The toothed pulley of a lifting axis has a flange at one end only. At its open end the belt needs a guide too, and there is little height for one.

Taken from the pulley's open end face, on its axis:
- The recess in that face is 38 mm across and 3.5 mm deep. Six 3.4 mm holes in its floor lie on a 28 mm circle. M3 cap screws pass through them into a nut behind; their heads are 5.5 mm across and 3 mm high.
- The teeth are 46.6 mm across their tips. The belt's back runs at 50 mm.
- The next pulley turns at its own speed, 2 mm beyond the end face.
- A 20 mm quill slides through the centre.

It runs at 3,300 rpm both ways. The belt only leans on it lightly, but must not be cut or frayed. Quantity: 1,000 a year.

Only 2 mm separate the two pulleys, so screw heads can't stand on the outside. I shape the guide as a shallow dish that sinks into the recess and holds the heads within it.

It is turned from 6061. The spigot is 37.94 mm across, which centres it in the 38 mm recess. The floor is 1 mm thick and lies under the pulley's own six screws, so the guide needs no fixing of its own. The 35 mm inside clears the heads, which end 0.5 mm below the rim. A 21 mm hole lets the quill pass.

The brim lies on the end face and is 50 mm across, level with the belt's back. It is 1 mm thick, which leaves 1 mm to the next pulley. From the tooth tips outward its face leans away by 0.2 mm, so the belt's edge meets a slope and not a sharp rim.

The model, in build123d:

```python
"""Belt flange. The origin is on the floor of the pulley's recess, 3.5 mm inside its end face, and +z points out of the pulley."""

import math
from dataclasses import dataclass
from build123d import *

QUILL_D = 20


@dataclass(frozen=True)
class Wheel:
    """A pulley for HTD belts of that width."""
    pitch: int
    teeth: int
    width: int = 9
    spare: float = 2

    @property
    def tall(self):
        return self.width + self.spare

    @property
    def pitch_r(self):
        return self.pitch * self.teeth / (2 * math.pi)

    @property
    def r(self):
        return round(self.pitch_r - {3: 0.38, 5: 0.57}[self.pitch], 2)

    @property
    def groove(self):
        """ISO 13050, type H: depth, radius of the bottom, lean of each flank, and radius of the tips."""
        return {3: (1.22, 1.02, 8, 0.25), 5: (2.16, 1.56, 7, 0.48)}[self.pitch]


LIFT_LARGE = Wheel(5, 30, spare=1.5)
NUT_NOSE = 35
NUT_NOSE_CIRCLE = 28
PITCH = {3: 0.5, 4: 0.7, 5: 0.8, 6: 1, 16: 1}  # coarse, but for M16, which is fine
CLEARANCE = {3: 3.4, 4: 4.5, 5: 5.5, 6: 6.6, 8: 9}
CAP_HEAD = {3: 5.5, 4: 7, 5: 8.5}
UP = (0, 0, 1)
CUT = Mode.SUBTRACT


def polar(r, angle, x=0, y=0):
    return x + r * math.cos(math.radians(angle)), y + r * math.sin(math.radians(angle))


def circle_of(d, count, z, first=0, x=0):
    """Points on a bolt circle."""
    return [(*polar(d / 2, first + k * 360 / count, x), z) for k in range(count)]


def outline(*corners):
    """A sketch through corners (x, y), or (x, y, radius) where they are rounded."""
    turns = []
    for before, corner, after in zip(corners[-1:] + corners[:-1], corners, corners[1:] + corners[:1]):
        at, r = Vector(*corner[:2]), corner[2] if len(corner) > 2 else 0
        a, b = (Vector(*before[:2]) - at).normalized(), (Vector(*after[:2]) - at).normalized()
        half = math.radians(a.get_angle(b)) / 2
        run = r / math.tan(half) if r else 0
        turns.append((at + a * run, at + (a + b).normalized() * (r / math.sin(half) - r) if r else None, at + b * run))
    edges = []
    for (start, middle, end), following in zip(turns, turns[1:] + turns[:1]):
        if middle is not None:
            edges.append(Edge.make_three_point_arc(start, middle, end))
        if (following[0] - end).length > 1e-6:
            edges.append(Edge.make_line(end, following[0]))
    return Face(Wire(edges))


def turned(profile, mode=Mode.ADD, plane=Plane.XY):
    """Revolves a profile of (radius, height) corners about a plane's normal."""
    revolve(Plane(plane.origin, x_dir=plane.x_dir, z_dir=-plane.y_dir) * outline(*profile), Axis(plane.origin, plane.z_dir), mode=mode)


def facing(point, way):
    return Location(Plane(point, z_dir=way))


@dataclass(frozen=True)
class Holes:
    """Like holes at points on a face, which looks along out."""
    points: list
    out: tuple
    d: float
    depth: float
    tapped: bool = False
    reamed: bool = False
    blind: bool = False
    counterbore: tuple = None
    countersink: float = 0

    @property
    def drill(self):
        return self.d - PITCH[self.d] if self.tapped else self.d

    @property
    def drill_depth(self):
        return self.depth + 3 * PITCH[self.d] if self.tapped and self.blind else self.depth

    def profile(self):
        r, mouth = self.d / 2, 0.01
        if self.counterbore:
            wide, deep = self.counterbore
            corners = [(wide / 2, mouth), (wide / 2, -deep), (r, -deep)]
        elif self.countersink:
            corners = [(self.countersink / 2 + mouth, mouth), (r, r - self.countersink / 2)]
        else:
            corners = [(r, mouth)]
        corners.append((r, -self.depth))
        if self.tapped and self.blind:
            corners += [(self.drill / 2, -self.depth), (self.drill / 2, -self.drill_depth)]
        point = self.drill / 2 * math.tan(math.radians(20)) if self.blind else 0
        return [(0, mouth), *corners, (0, -self.drill_depth - point)]

    def seats(self, lift=0):
        """Where the screws stand."""
        sunk = self.counterbore[1] if self.counterbore else 0
        return [facing(Vector(p) + Vector(self.out) * (lift - sunk), self.out) for p in self.points]

    def threads(self):
        return [{"male": False, "d": self.d, "pitch": PITCH[self.d], "from": list(p), "to": list(Vector(p) - Vector(self.out) * self.depth)} for p in self.points]


def passing(points, out, size, depth, sunk=0):
    """Clearance holes, counterbored for a cap head if sunk."""
    return Holes(points, out, CLEARANCE[size], depth, counterbore=(CAP_HEAD[size] + 1, sunk) if sunk else None)


def drill(*patterns):
    for holes in patterns:
        tool = Solid.revolve(Plane.XZ * outline(*holes.profile()), 360, Axis.Z)
        add([facing(p, holes.out) * tool for p in holes.points], mode=CUT)


def turn_up(profiles):
    outside, inside = profiles
    turned([*outside, *(inside[::-1] or [(0, outside[-1][1]), (0, outside[0][1])])])


RIM_T = 1.5
HEAD_ROOM = 3.5
NOSE_PILOT_R = NUT_NOSE / 2
QUILL_ROOM_R = QUILL_D / 2 + 0.5


def flanged(wheel, over=1.7, edge=0.5):
    r = wheel.r
    return [(r + over, -RIM_T), (r + over, 0), (r, 0), (r, wheel.tall - edge), (r - edge, wheel.tall)]


def nut_pulley_bore(wheel, face, room=NOSE_PILOT_R):
    """From the ball nut's face on: the quill's way, and the room for the screws' heads."""
    heads = wheel.tall - HEAD_ROOM
    return [(NOSE_PILOT_R, face), (QUILL_ROOM_R, face), (QUILL_ROOM_R, heads), (room, heads), (room, wheel.tall)]


BELT_FLANGE_T, BELT_FLANGE_PILOT = 1, 19
LIFT_LARGE_PROFILES = flanged(LIFT_LARGE, edge=0.2), [(NOSE_PILOT_R, -RIM_T), *nut_pulley_bore(LIFT_LARGE, 0, BELT_FLANGE_PILOT)]
BELT_FLANGE_SCREWS = passing(circle_of(NUT_NOSE_CIRCLE, 6, BELT_FLANGE_T), UP, 3, BELT_FLANGE_T)


def belt_flange_profiles():
    """A dish that sits in the screw nut's pulley, under its screws. Its brim leans away from the belt's edge."""
    t, pilot, root, brim = BELT_FLANGE_T, BELT_FLANGE_PILOT - 0.03, LIFT_LARGE.r, LIFT_LARGE_PROFILES[0][0][0]
    return ([(pilot - 0.5, 0), (pilot, 0.5), (pilot, HEAD_ROOM), (root, HEAD_ROOM), (brim, HEAD_ROOM + 0.2), (brim, HEAD_ROOM + t)],
            [(QUILL_ROOM_R, 0), (QUILL_ROOM_R, t), (NOSE_PILOT_R, t), (NOSE_PILOT_R, HEAD_ROOM + t)])


with BuildPart() as flange:
    turn_up(belt_flange_profiles())
    drill(BELT_FLANGE_SCREWS)

result = flange.part
```
